- Carries a robot's outer arm on the output of its elbow reducer.
- Datum: elbow axis and the reducer's output face, which points down.
- Output: 112 mm across; spigot 60 × 5; eight M10 on an 88 mm circle; an 8 mm dowel on the same circle at 22.5° from the arm.
- Arm: a tube 100 wide and 120 high, with its top 8 mm below the datum.
- The fixed elbow housing ends 2 mm below the datum, outside a diameter of 160 mm; inside it, a fixed stop with a bore of 114 mm reaches 7 mm below.
- A 20 mm stop pin stands at radius 67.5 mm, opposite the arm. It needs 36 mm of grip starting 20 mm below the datum, and room above that to bend sideways. Retaining compound holds it, and it is renewed once a crash has bent it.
- A dust cover closes the underside. Zero must be marked, by a groove that lines up with the housing's: 4 mm wide and, at zero, 90° clockwise from the arm, seen from above.
- Loads: tilt 1.8 kN m; up to 36 kN on the pin in a crash.
- 150 a year.

Round seats, heavy tilt and a weld point to S355 hollow bar, turned, with the fits finished on the welded arm.

A 165 mm drum, 120 high, matches the tube. On it stands a boss of 112 mm, 8 high, which meets the output and keeps the drum 6 mm clear of the fixed housing and 1 mm clear of the stop inside it.

The web is 65 mm thick because of the pin. Its 36 mm socket starts 20 mm down, and 9 mm of steel is left below. A well 12 mm deep and 37 mm long round the pin lets it bend sideways without prying on the hub. A blind socket would trap air under a new pin, and a bent one couldn't be driven out. So an 8 mm hole passes through the socket's 9 mm floor. It lies at radius 64 mm, as on the pin's own axis it would cut 1.5 mm into the wall of the bore below; here a punch reaches it from that bore, with the arm off the reducer.

Eight M10 screws pass the web. The tilt loads the worst of them with 4 × 1,800/(8 × 0.088) = 10 kN, and their length gives them stretch. A 140 mm bore from below lets a key reach their heads and saves weight.

Four M5 threads in the lower rim hold the cover. The zero groove runs 40 mm down from the drum's top edge.

The model, in build123d:

```python
"""Elbow hub. z = 0 is the drum's underside, 128 mm below the brief's datum; +x points along the arm."""

import math
from collections import namedtuple
from functools import cache
from build123d import *

MARK_W = 4
MARK_DEPTH = 1.5
HUB_MARK = 40
CLEAR = {4: 4.5, 5: 5.5, 6: 6.6, 8: 9, 10: 11, 12: 13.5, 16: 18}
LEAD_IN = 0.5


def ring(d, count, first=0, z=0):
    """Points on a bolt circle."""
    turns = [math.radians(first + 360 * k / count) for k in range(count)]
    return [(d / 2 * math.cos(t), d / 2 * math.sin(t), z) for t in turns]


def level(points, z):
    return [(p[0], p[1], z) for p in points]


Reducer = namedtuple("Reducer", "flange flange_t body body_l circle screw screws out out_l spigot out_circle out_screw")
ELBOW_REDUCER = Reducer(159, 22, 130, 28, 145, 6, 16, 112, 36, 60, 88, 10)
HUB_D = 165
HUB_BORE = 140
HUB_WEB = 65
OUTER_H = 120
HUB_BOSS_H, HUB_PILOT_L, HUB_RELIEF = 8, 12, 62  # the reducer's output lies on a boss
HUB_COVER_SCREWS = ring(152, 4, 45)
STOP_PIN_R = 67.5
STOP_PIN_D = 20
STOP_PIN_WELL, STOP_PIN_SOCKET = (21, 37, 12), 36  # the well in which it bends (across, along, deep)
STOP_PIN_VENT, STOP_PIN_VENT_R = 8, 64  # lets the air out from under the pin and a punch in, clear of the bore's wall
HUB_DOWEL = 8
HUB_DOWEL_HOLE = 14
HUB_DOWEL_AT = ring(ELBOW_REDUCER.out_circle, 1, 22.5)
UP, DOWN = (0, 0, 1), (0, 0, -1)
SOUTH = (0, -1, 0)
CUT = Mode.SUBTRACT


def boss(points, d, length, way=UP, mode=Mode.ADD):
    with Locations(*[Plane(p, z_dir=way) for p in points]):
        Cylinder(d / 2, length, align=(Align.CENTER, Align.CENTER, Align.MIN), mode=mode)


def drill(points, d, depth, way=DOWN):
    boss(points, d, depth, way, CUT)


def lead_in(at, d, way=DOWN):
    with Locations(Plane(at, z_dir=way)):
        Cone(d / 2 + LEAD_IN, d / 2, LEAD_IN, align=(Align.CENTER, Align.CENTER, Align.MIN), mode=CUT)


def outline(points, plane=Plane.XY):
    """A closed sketch through (x, y), or (x, y, radius) for a round corner."""
    area = sum(a[0] * b[1] - a[1] * b[0] for a, b in zip(points, points[1:] + points[:1]))
    with BuildSketch(plane) as sketch:
        Polygon(*[p[:2] for p in (points if area > 0 else points[::-1])], align=None)
        for x, y, radius in (p for p in points if len(p) > 2):
            fillet(sketch.vertices().sort_by_distance((x, y, 0))[0], radius)
    return sketch.sketch


def turned(profile, mode=Mode.ADD):
    """Revolves (radius, z) about z."""
    revolve(outline(profile, Plane.XZ), Axis.Z, mode=mode)


def rectangle(w, h, radius, wall=0, plane=Plane.XY):
    """A rounded rectangle, or with a wall the section of a hollow tube."""
    with BuildSketch(plane) as sketch:
        RectangleRounded(w, h, radius)
        if wall:
            RectangleRounded(w - 2 * wall, h - 2 * wall, radius - wall, mode=CUT)
    return sketch.sketch


def zero_mark(middle, along, out, half):
    with BuildSketch(Plane(middle, along, out)) as groove:
        SlotOverall(2 * half, MARK_W)
    extrude(groove.sketch, -MARK_DEPTH, mode=CUT)


def stepped_bore(steps):
    """(radius, z) of a bore that narrows from its mouth; each step is (diameter, z of its mouth, z of its floor, lead-in)."""
    points = []
    for d, mouth, floor, lead in steps:
        points += [(d / 2 + lead, mouth)] * bool(lead) + [(d / 2, mouth + math.copysign(lead, floor - mouth)), (d / 2, floor)]
    return points


def output_bolts(reducer, z=0):
    return ring(reducer.out_circle, 8, 0, z)


HUB_H = OUTER_H + HUB_BOSS_H
HUB_OUTSIDE = [(HUB_D / 2 - 1, 0), (HUB_D / 2, 1), (HUB_D / 2, OUTER_H - 1), (HUB_D / 2 - 1, OUTER_H), (ELBOW_REDUCER.out / 2, OUTER_H), (ELBOW_REDUCER.out / 2, HUB_H)]
HUB_BORES = [(HUB_BORE, 0, HUB_H - HUB_WEB, LEAD_IN), (HUB_RELIEF, HUB_H - HUB_WEB, HUB_H - HUB_PILOT_L, LEAD_IN)]
STOP_PIN_SEAT = (-STOP_PIN_R, 0, OUTER_H - STOP_PIN_WELL[2])


@cache
def make_elbow_hub():
    across, along, deep = STOP_PIN_WELL
    with BuildPart() as part:
        turned(HUB_OUTSIDE + stepped_bore([(ELBOW_REDUCER.spigot, HUB_H, HUB_H - HUB_PILOT_L, LEAD_IN)]) + stepped_bore(HUB_BORES)[::-1])
        drill(output_bolts(ELBOW_REDUCER, HUB_H), CLEAR[ELBOW_REDUCER.out_screw], HUB_WEB)
        extrude(rectangle(across, along, STOP_PIN_D / 2, plane=Plane(STOP_PIN_SEAT)), deep, mode=CUT)
        drill([STOP_PIN_SEAT], STOP_PIN_D, STOP_PIN_SOCKET)
        drill([(-STOP_PIN_VENT_R, 0, STOP_PIN_SEAT[2])], STOP_PIN_VENT, HUB_WEB - HUB_BOSS_H - deep)
        drill(level(HUB_DOWEL_AT, HUB_H), HUB_DOWEL, HUB_DOWEL_HOLE)
        lead_in(level(HUB_DOWEL_AT, HUB_H)[0], HUB_DOWEL)
        drill(HUB_COVER_SCREWS, 5, 13, UP)
        zero_mark((0, -HUB_D / 2, OUTER_H), UP, SOUTH, HUB_MARK)
    return part.part


result = make_elbow_hub()
```
